- Keeps dust from getting under the long sides of a carrier that slides along a barrel at up to 3 m/s.
- Heights are from the barrel's axis, widths from its middle plane.
- Barrel: flat face at height 18, out to 15.7, where its rounded edge begins.
- Carrier: 110 long, side at 16.5, underside at 19.6.
- Its underside has a groove centred at 14.2, 1.2 deep, 1.2 wide at the mouth and 1.8 at the floor, open at both ends until end pieces close it.
- Other bearings carry the load; this piece must add little friction.
- Sideways play, each way: 0.1 between those bearings and the barrel's bore, 0.15 between the carrier's slides and the walls of the barrel's slot, which end at height 17.85. An off-centre load rolls the carrier through both.
- Dry carton dust, -10 to +80 °C.
- Two on each carrier, 16,000 a year.

The section is the same along the whole carrier, so this is an extruded profile cut to 110 mm. TPE, here a thermoplastic polyurethane, bends easily and resists wear.

A dovetail tongue fills the groove: 1.2 mm wide at the mouth, 1.8 at the top and 1.2 high. It slides in from one end and needs no glue.

From the tongue a lip about 0.7 mm thick at its tip leans outward across the 1.6 mm gap. Its free tip would lie 0.3 mm below the barrel's face, so it is lightly pressed on while the carrier sits level. A straight lip would stand as a post and take load from the bearings, while a leaning one bends aside. It also points toward the dust and pushes it away. The lip reaches 1.7 mm out from the groove's middle, so it stays under the carrier and touches the barrel just inside the rounded edge.

An off-centre load rolls the carrier by (0.1 + 0.15) / 17.85 = 0.014 rad. At the lip's tip, 15.4 mm out, that lifts one side by 0.22 mm. With only 0.15 mm of press the lip would stand 0.07 mm clear of the barrel there and let dust in. The 0.3 mm keeps 0.08 mm of press on the lifted side; in return, on a level carrier the lip presses nearly twice as hard as it would with 0.15 mm.

The part in build123d (millimetres):

```python
"""Side wiper.

y = 0 is the middle of the carrier's groove, 14.2 from the barrel's middle plane, with +y outward; z = 0 is the barrel's axis.
"""

from build123d import *

SLOT_FACE = 18
CARRIER_LENGTH = 110
CARRIER_WIDTH = 33
CARRIER_UNDER = 19.6
SIDE_WIPER_Y, WIPER_GROOVE = 14.2, 1.2
WIPER_LIP = 0.7
WIPER_PRESS = 0.3  # an off-centre load lifts one lip by 0.22


def outline(corners):
    """A face through corners (u, v) or (u, v, radius)."""
    area = sum(a[0] * b[1] - b[0] * a[1] for a, b in zip(corners, corners[1:] + corners[:1]))
    with BuildSketch() as sketch:
        Polygon(*[c[:2] for c in (corners if area > 0 else corners[::-1])], align=None)
        for u, v, *radius in corners:
            if radius:
                fillet(sketch.vertices().sort_by_distance((u, v, 0))[0], radius[0])
    return sketch.sketch


def wiper_tongue(y):
    return [(y - 0.6, CARRIER_UNDER), (y - 0.9, CARRIER_UNDER + WIPER_GROOVE), (y + 0.9, CARRIER_UNDER + WIPER_GROOVE), (y + 0.6, CARRIER_UNDER)]


def side_wiper_section():
    """A soft lip that leans outward, so that the bearing rings carry the load."""
    out, tip = CARRIER_WIDTH / 2 - SIDE_WIPER_Y - 0.6, SLOT_FACE - WIPER_PRESS
    return outline([*wiper_tongue(0), (out, tip + WIPER_LIP * 0.7), (out - WIPER_LIP * 0.7, tip)])


section = side_wiper_section()
length = CARRIER_LENGTH

with BuildPart() as bar:
    extrude(Plane.YZ * section, amount=length / 2, both=True)

result = bar.part
```
